- Base of a storage case for a 70 g wafer-robot blade, which lies pads up. 200 a year.
- Datum: centre of the blade's ring, x towards its root.
- Blade: ring 84 mm outside, 52 mm inside; neck 26 mm wide, blended at 25 mm radius; shank 39 mm wide from x = 94 to 218, its front corners scooped out at 8 mm radius about (94, ±21); all 2.1 mm thick. A rib 24 mm wide hangs 2.9 mm below from x = 108 to 214.
- The flat lid, 6 mm thick, must stop the blade by its metal when the case is inverted. It has reliefs over the pads.
- Lid screws: M4 × 14, at (-40.5, -45) and (237.5, 45).
- Pins, 16 mm long, stand 4 mm into the lid: 3 mm at (-40.5, 45), 4 mm at (237.5, -45).
- Gloved fingers lift the blade by its neck.
- Drawer space: 330 × 130 mm, 20 mm high with the lid.
- Stored at -10 to 50 °C; must not scratch anodised aluminium.

Acetal is softer than the blade's anodised surface and mills cleanly. Every pocket opens upwards, so one set-up from plate makes the tray.

It is 292 × 117 × 12 mm, 18 mm high with the lid. The nest is 2.3 mm deep, so a 2.1 mm blade lies 0.2 mm below the lid. Its walls leave 0.4 mm of play, and an island fills the ring's opening. A well 5.2 mm deep carries the rib on its floor, so the blade rests at both ends and cannot rock. Edges have a 0.5 mm lead-in.

A recess 19 × 60 mm and 8 mm deep crosses the neck, so fingertips get under its edges. That leaves 4 mm of floor.

The screws reach 8 mm into threads 10 mm deep, and the holes run through to drain. Pin holes are 0.1 mm under size for a press fit, and the 12 mm thickness leaves 4 mm of each pin standing.

CAD program (FreeCAD, mm):

```python
"""Tray."""

import math

import FreeCAD as App
import Part
from FreeCAD import Vector

RING_D = 84
OPENING_D = 52
NECK_W = 26
NECK_R = 25
SHANK_W = 39
SHOULDER_X = 94
BLADE_T = 2.1  # 2.4 over the pads, where 200 mm wafer slots take under 2.5
ROOT_T = 5
RIB_H = ROOT_T - BLADE_T
CASE_L, CASE_W = 292, 117
CASE_X = 98.5
TRAY_T = 12
NEST_PLAY = 0.4
LEAD_IN = 0.5
NEST_DEPTH = BLADE_T + 0.2  # the lid stops the blade by its metal
FINGER_X, FINGER_W, FINGER_L = 79.5, 19, 60
FINGER_DEPTH = 8  # fingertips get under the neck's edges
RECESS_R = 7
WELL_W, WELL_END, WELL_R = 53, 235.5, 12
WELL_DEPTH = NEST_DEPTH + RIB_H
FLARE_X = (122.5, 139.5)
CORNER_X, CORNER_Y = 139, 45
SCREW_D = 4
SCREW_PITCH = 0.7
TAP_DEPTH = 10
TAP_DRILL = SCREW_D - SCREW_PITCH
KEY_PIN_D, LID_PIN_D = 3, 4
PIN_GRIP = 0.1
SCREWS = [(CASE_X + side * CORNER_X, side * CORNER_Y) for side in (-1, 1)]
KEY_PIN_AT, LID_PIN_AT = [(x, -y) for x, y in SCREWS]
PINS = [(KEY_PIN_AT, KEY_PIN_D), (LID_PIN_AT, LID_PIN_D)]


def paddle(ring_d, neck_w, blend_r, length):
    """A disc with a neck blended into it."""
    ring_r, half = ring_d / 2, neck_w / 2
    reach = ring_r + blend_r
    centre = Vector(math.sqrt(reach**2 - (half + blend_r) ** 2), half + blend_r, 0)
    on_ring = centre * (ring_r / reach)
    on_neck = Vector(centre.x, half, 0)
    middle = centre + (on_ring + on_neck - centre * 2).normalize() * blend_r

    def across(p):
        return Vector(p.x, -p.y, 0)

    neck = Part.makePolygon([across(on_neck), Vector(length, -half, 0), Vector(length, half, 0), on_neck])
    return Part.Face(Part.Wire([
        Part.Arc(on_ring, Vector(-ring_r, 0, 0), across(on_ring)).toShape(),
        Part.Arc(across(on_ring), across(middle), across(on_neck)).toShape(),
        *neck.Edges,
        Part.Arc(on_neck, middle, on_ring).toShape(),
    ]))


def upright_edges(solid):
    return [e for e in solid.Edges if e.BoundBox.ZLength > 1]


def nest():
    """Takes ring and neck, and leaves an island in the ring's opening."""
    plan = paddle(RING_D + 2 * NEST_PLAY, NECK_W + 2 * NEST_PLAY, NECK_R - NEST_PLAY, SHOULDER_X + 2 * RECESS_R)
    island = Part.makeCylinder(OPENING_D / 2 - NEST_PLAY, NEST_DEPTH)
    return plan.extrude(Vector(0, 0, NEST_DEPTH)).cut(island)


def well():
    """The deeper pocket, on whose floor the shank's rib lies."""
    narrow, wide = SHANK_W / 2 + NEST_PLAY, WELL_W / 2
    side = [(SHOULDER_X, -narrow), (FLARE_X[0], -narrow), (FLARE_X[1], -wide), (WELL_END, -wide)]
    points = [Vector(x, y, 0) for x, y in side + [(x, -y) for x, y in reversed(side)]]
    solid = Part.Face(Part.makePolygon(points + points[:1])).extrude(Vector(0, 0, WELL_DEPTH))
    solid = solid.makeFillet(WELL_R, [e for e in upright_edges(solid) if e.CenterOfMass.x > SHOULDER_X + 0.01])
    return solid.makeFillet(RECESS_R, [e for e in upright_edges(solid) if e.CenterOfMass.x < SHOULDER_X + 0.01])


def finger():
    solid = Part.makeBox(FINGER_W, FINGER_L, FINGER_DEPTH, Vector(FINGER_X - FINGER_W / 2, -FINGER_L / 2, 0))
    return solid.makeFillet(RECESS_R, upright_edges(solid))


tray = Part.makeBox(CASE_L, CASE_W, TRAY_T, Vector(CASE_X - CASE_L / 2, -CASE_W / 2, 0))
for pocket, depth in ((nest(), NEST_DEPTH), (well(), WELL_DEPTH), (finger(), FINGER_DEPTH)):
    tray = tray.cut(pocket.translated(Vector(0, 0, TRAY_T - depth)))

island, top = sorted([f for f in tray.Faces if f.BoundBox.ZMin > TRAY_T - 0.01], key=lambda f: f.Area)
rim = [e for w in top.Wires if not w.isSame(top.OuterWire) for e in w.Edges]
tray = tray.makeChamfer(LEAD_IN, island.Edges + rim)

for x, y in SCREWS:
    # M4, open below to drain
    tray = tray.cut(Part.makeCylinder(TAP_DRILL / 2, TRAY_T, Vector(x, y, 0)))
    tray = tray.cut(Part.makeCylinder(SCREW_D / 2, TAP_DEPTH, Vector(x, y, TRAY_T - TAP_DEPTH)))
for (x, y), pin_d in PINS:
    tray = tray.cut(Part.makeCylinder((pin_d - PIN_GRIP) / 2, TRAY_T, Vector(x, y, 0)))

result = tray
Part.show(result)
```
